Design the removable front end of a hydraulic cylinder: it guides the rod, seals it and stops the piston. Zero is the barrel's mouth, positive inward.

- Barrel: M56 × 1.5 thread to 12 mm, seat at 15 mm, then a 50 mm bore with a lead-in to 17.5 mm. The bore is relieved to 51.8 mm diameter from 25.5 mm for a 7 mm oil hole centred at 32 mm.
- Rod: 28 mm f8, sliding 90 mm.
- The piston must stop at 37 mm, striking with 33.8 kN.
- Bought rings: wiper 28 × 36 (ISO 6195 A), U-cup 28 × 38 (ISO 5597, 8 mm groove), wear band 28 × 31 × 15, O-ring 45 × 2.5 with a 1.4 mm backup ring.
- Service is by a pin spanner with 5 mm pins on a 45 mm circle. Nothing may project past the mouth except the wiper.
- It must not work loose at 172 bar, outdoors. Quantity: 1,500 a year.

Ductile iron turns cleanly and can back up the wear band, so I turn the gland from bar with bore and grooves in one chucking.

From the mouth inward the bore holds wiper, U-cup and band. It is 28.4 mm, leaving 0.2 mm on the radius so that the band carries the rod. Outside, a 49.9 mm pilot holds the O-ring in a groove with a 46 mm root, which squeezes the 2.5 mm cord by 20%.

Past 27.5 mm the outside drops to a 43 mm neck. Within the relieved bore it leaves the oil hole a 4.4 mm ring of room. The neck ends at 37 mm as the piston's stop.

About 11 mm of thread engages. Counting half its length as metal gives some 940 mm², or 36 MPa in shear at 33.8 kN.

Pressure unloads the seat, so a 4.85 mm cross hole in the thread takes a 5 mm nylon locking pellet. Two spanner holes are 6 mm deep.

The model, in CadQuery:

```python
"""Gland."""

import cadquery as cq

BORE, ROD_D = 50, 28  # ISO 3320; the rod is bought chromed and ground to f8
GAP = 0.2  # metal to metal on the radius, where the wear bands carry
EDGE = 0.5  # broken edges
GLAND_THREAD = 56
SEAT_AT = 15
SEAL_W = 5
SEAL_GROOVE = 8
BAND_T = 1.5
ROD_BAND_W = 15
LAND = 2
GLAND_CHAMFER = 0.9
ROD_SEAL_AT = 10
ROD_BAND_AT = ROD_SEAL_AT + SEAL_GROOVE + LAND
GLAND_L = ROD_BAND_AT + ROD_BAND_W + LAND
NECK_AT, NECK_D = 27.5, 43  # the oil runs round the neck
GLAND_BORE, PILOT_D = ROD_D + 2 * GAP, BORE - 0.1
SPANNER_D, SPANNER_CIRCLE, SPANNER_TURN = 5, 45, 18
SPANNER_DEEP = 6
PELLET_HOLE = 4.85
PELLET_L = 4
PELLET_AT = 6.5
WIPER_D = 34
WIPER_AT, WIPER_HEEL_D, WIPER_HEEL_W = 1.5, 36, 5  # ISO 6195 A groove
RING_AT = 19.5
RING_GROOVE = 4.6
RING_ROOT = 46


def ring(z, width, inside, outside):
    """A plain ring from z upward, to subtract as a groove."""
    return cq.Workplane("XY", origin=(0, 0, z)).circle(outside / 2).circle(inside / 2).extrude(width)


def rims(part, *places):
    """The circular edges of the given (diameter, height) pairs."""
    return part.edges("%CIRCLE").filter(
        lambda e: any(abs(2 * e.radius() - d) + abs(e.Center().z - z) < 0.01 for d, z in places)
    )


gland = (
    cq.Workplane("XY")
    .circle(GLAND_THREAD / 2)
    .extrude(SEAT_AT)
    .faces(">Z")
    .workplane()
    .circle(PILOT_D / 2)
    .extrude(NECK_AT - SEAT_AT)
    .faces(">Z")
    .workplane()
    .circle(NECK_D / 2)
    .extrude(GLAND_L - NECK_AT)
    .faces(">Z")
    .workplane()
    .hole(GLAND_BORE)
)
gland = rims(gland, (GLAND_THREAD, 0), (GLAND_THREAD, SEAT_AT)).chamfer(GLAND_CHAMFER)
gland = rims(gland, (PILOT_D, NECK_AT), (NECK_D, GLAND_L), (GLAND_BORE, GLAND_L)).chamfer(EDGE)

gland = (
    gland.cut(ring(RING_AT, RING_GROOVE, RING_ROOT, BORE))
    .cut(ring(0, WIPER_AT, ROD_D, WIPER_D))
    .cut(ring(WIPER_AT, WIPER_HEEL_W, ROD_D, WIPER_HEEL_D))
    .cut(ring(ROD_SEAL_AT, SEAL_GROOVE, ROD_D, ROD_D + 2 * SEAL_W))
    .cut(ring(ROD_BAND_AT, ROD_BAND_W, ROD_D, ROD_D + 2 * BAND_T))
)

spanner_holes = (
    cq.Workplane("XY")
    .polarArray(SPANNER_CIRCLE / 2, 90 - SPANNER_TURN, 360, 2)
    .circle(SPANNER_D / 2)
    .extrude(SPANNER_DEEP)
)
pellet_hole = (
    cq.Workplane("YZ", origin=(PELLET_L - GLAND_THREAD / 2, 0, PELLET_AT))
    .circle(PELLET_HOLE / 2)
    .extrude(-PELLET_L)
)

result = gland.cut(spanner_holes).cut(pellet_hole)
```
